A pulling oil cylinder helps a robot lift its arm. This part closes the cylinder's rear end and hangs it on a pivot pin.

Origin: the pivot's centre; x runs along the cylinder, z along the pin.

- Pivot: a 120 × 31 mm spherical roller bearing, centred at z = 0.
- The barrel, 90 mm bore and 105 outside, butts at x = 115. Its bore opens to 93.6 mm at this end, to let the piston's seal in, and is full size from x = 120. The piston comes back as far as x = 130.
- Four M16 tie rods run beside it at y = ±52, z = ±40. Each is tightened to 60 kN by a nut with a 30 mm washer on this part's rear side.
- Greatest pull 103 kN, varying with every lift.
- This end of the barrel holds air, not oil. It breathes through an M10 filter.
- Hall with weld dust.
- 500 a year.

The pull runs from four rods into one eye. I cast disc and eye in one piece, so that no weld or thread lies between them. Ductile iron suits a load that varies with every lift. A sand casting at 500 a year needs only the seats and holes machined.

The eye is 164 mm across and 40 wide. Beside the bearing two walls of 22 by 40 mm remain: 103 kN over 1,760 mm² is 59 MPa. The bearing seat is 35.5 mm deep, which centres the bearing, and ends on a shoulder with a 110 mm opening.

A web 136 mm wide joins the eye to a 172 mm disc. The disc is 29 mm thick at the nuts. The web is as thin as the eye, so the nuts have room on both sides of it, each on a 32 mm spot face. In a sharp inner corner between web and disc, a casting tears as it cools and a varying load starts cracks. So a 4 mm radius runs all round the web's root; the spot faces begin 4 mm from the web and leave just that room. The disc's rear is flat on either side of the web and leans 2° for the mould, so the radius follows straight corners.

An 11 mm spigot centres the barrel's bore. The first 5 mm lie in the bore's wide mouth and the last is chamfered, so 5 mm do the centring. The spigot ends 4 mm short of the piston. The breather hole runs right through the disc.

The model, in FreeCAD:

```python
"""Barrel bottom."""

import math

import FreeCAD as App
import Part
from FreeCAD import Vector

PRESS = 0.04
LEAD = 1
PITCH = {3: 0.5, 4: 0.7, 5: 0.8, 6: 1, 8: 1.25, 10: 1.5, 12: 1.75, 14: 1, 16: 2, 18: 1.5, 20: 2.5, 24: 3}  # M14 and M18 are fine threads; this part taps only M10
CLEARANCE = {3: 3.4, 4: 4.5, 5: 5.5, 6: 6.6, 8: 9, 10: 11, 12: 13.5, 16: 17.5, 20: 22, 24: 25}
COUNTERBORE = {6: 11, 10: 18, 12: 26, 16: 26, 20: 33}
B22213_OUTSIDE, B22213_WIDTH = 120, 31
EYE_D = 164
EYE_WIDTH = 40
EYE_SHOULDER = 110
BORE_D = 90
BARREL_FROM = 115
BOTTOM_D = 172
BOTTOM = 29
BOTTOM_SPIGOT = 11
BOTTOM_WEB = 136
BOTTOM_ROOT = 4  # radius between web and disc, as far as the spot faces
DRAFT = 0.0262  # 1.5 degrees
TIE_RODS = (104, 80)
X = Vector(1, 0, 0)
Y = Vector(0, 1, 0)
Z = Vector(0, 0, 1)


def outline(points):
    """A face through the corners."""
    return Part.Face(Part.makePolygon(points + points[:1]))


def recess(z, d, depth):
    profile = [(0, 1), (d / 2 + LEAD, 1), (d / 2 + LEAD, 0), (d / 2, -LEAD), (d / 2, -depth), (0, -depth)]
    return outline([Vector(r, 0, z + h) for r, h in profile]).revolve(Vector(0, 0, 0), Z, 360)


def drilled(at, d, depth):
    return Part.makeCylinder(d / 2, depth, at, X)


def tapped(at, m, depth):
    r, end = (m - PITCH[m]) / 2, depth + 3 * PITCH[m]
    return [drilled(at, m, depth), drilled(at, 2 * r, end), Part.makeCone(r, 0, 0.6 * r, at + X * end, X)]


def sunk(at, d, above):
    """A counterbore or spot face down to the place."""
    return Part.makeCylinder(d / 2, above, at - X * above, X)


EYE_SEAT, EYE_BORE = (EYE_WIDTH + B22213_WIDTH) / 2, B22213_OUTSIDE - PRESS
BOTTOM_BACK = BARREL_FROM - BOTTOM
BOTTOM_PILOT, BOTTOM_CROWN = BORE_D - 0.1, 4  # the crown is what the casting has over the nuts' faces at most
BOTTOM_PROFILE = [
    (0, -EYE_D),
    (BOTTOM_D / 2, -EYE_D),
    (BOTTOM_D / 2, BARREL_FROM),
    (BOTTOM_PILOT / 2, BARREL_FROM),
    (BOTTOM_PILOT / 2, BARREL_FROM + BOTTOM_SPIGOT - LEAD),
    (BOTTOM_PILOT / 2 - LEAD, BARREL_FROM + BOTTOM_SPIGOT),
    (0, BARREL_FROM + BOTTOM_SPIGOT),
]
TIE_NUTS = [Vector(BOTTOM_BACK, a * TIE_RODS[0] / 2, b * TIE_RODS[1] / 2) for a in (-1, 1) for b in (-1, 1)]
BREATHER = Vector(BOTTOM_BACK, 0, 35)


def bottom_plan(z):
    """Eye, web and disc seen along the pin, drafted both ways from z = 0."""
    inset = DRAFT * abs(z)
    rear = BOTTOM_BACK - BOTTOM_CROWN + inset
    eye = EYE_D / 2 - inset
    web = BOTTOM_WEB / 2 - inset
    side = BOTTOM_D / 2 + 10

    # radius between eye and web
    neck = 14 + inset
    neck_y = web + neck
    neck_x = math.sqrt((eye + neck) ** 2 - neck_y ** 2)
    ux, uy = neck_x / (eye + neck), neck_y / (eye + neck)
    middle = math.hypot(ux, uy + 1)

    # radius between web and disc
    root = BOTTOM_ROOT + inset
    slant = root * math.sqrt(0.5)

    a = Vector(rear + BARREL_FROM, side, z)
    b = Vector(rear, side, z)
    c = Vector(rear, web + root, z)
    d = Vector(rear - root + slant, web + root - slant, z)
    e = Vector(rear - root, web, z)
    f = Vector(neck_x, web, z)
    g = Vector(neck_x - neck * ux / middle, neck_y - neck * (uy + 1) / middle, z)
    h = Vector(eye * ux, eye * uy, z)

    # two points make a line, three an arc
    half = [(a, b), (b, c), (c, d, e), (e, f), (f, g, h)]
    other = [tuple(Vector(p.x, -p.y, z) for p in run[::-1]) for run in half[::-1]]
    runs = half + [(h, Vector(-eye, 0, z), other[0][0])] + other + [(other[-1][-1], a)]
    return Part.Wire([(Part.Arc if len(run) == 3 else Part.LineSegment)(*run).toShape() for run in runs])


def bottom_skin():
    """What the outlines along the pin, from the side and round the barrel's axis have in common; the first two have the root's radius."""
    plans = Part.makeLoft([bottom_plan(z) for z in (-100, 0, 100)], True, True)

    side = [(-EYE_D, EYE_WIDTH / 2), (BOTTOM_BACK - 3, EYE_WIDTH / 2), (BOTTOM_BACK + 2, BOTTOM_D), (2 * BARREL_FROM, BOTTOM_D)]
    side += [(x, -z) for x, z in side[::-1]]
    sides = outline([Vector(x, BOTTOM_D, z) for x, z in side]).extrude(Y * (-2 * BOTTOM_D))
    roots = [e for e in sides.Edges if abs(e.CenterOfMass.x - (BOTTOM_BACK - 3)) < 0.01 and abs(e.CenterOfMass.y) < 0.01]
    sides = sides.makeFillet(BOTTOM_ROOT, roots)

    turned = outline([Vector(x, r, 0) for r, x in BOTTOM_PROFILE]).revolve(Vector(0, 0, 0), X, 360)
    return plans.common(sides).common(turned)


bottom = bottom_skin()
bottom = bottom.cut(Part.makeCylinder(EYE_SHOULDER / 2, 2 * EYE_WIDTH, Vector(0, 0, -EYE_WIDTH)))
bottom = bottom.cut(recess(EYE_WIDTH / 2, EYE_BORE, EYE_SEAT))

for nut in TIE_NUTS:
    bottom = bottom.cut(sunk(nut, 32, BOTTOM_CROWN))
    bottom = bottom.cut(drilled(nut, CLEARANCE[16], BOTTOM + 1))

bottom = bottom.cut(sunk(BREATHER, COUNTERBORE[10], BOTTOM_CROWN))
for tool in tapped(BREATHER, 10, 12):
    bottom = bottom.cut(tool)
bottom = bottom.cut(drilled(BREATHER, 6, BOTTOM + BOTTOM_SPIGOT + 1))

result = bottom
Part.show(result)
```
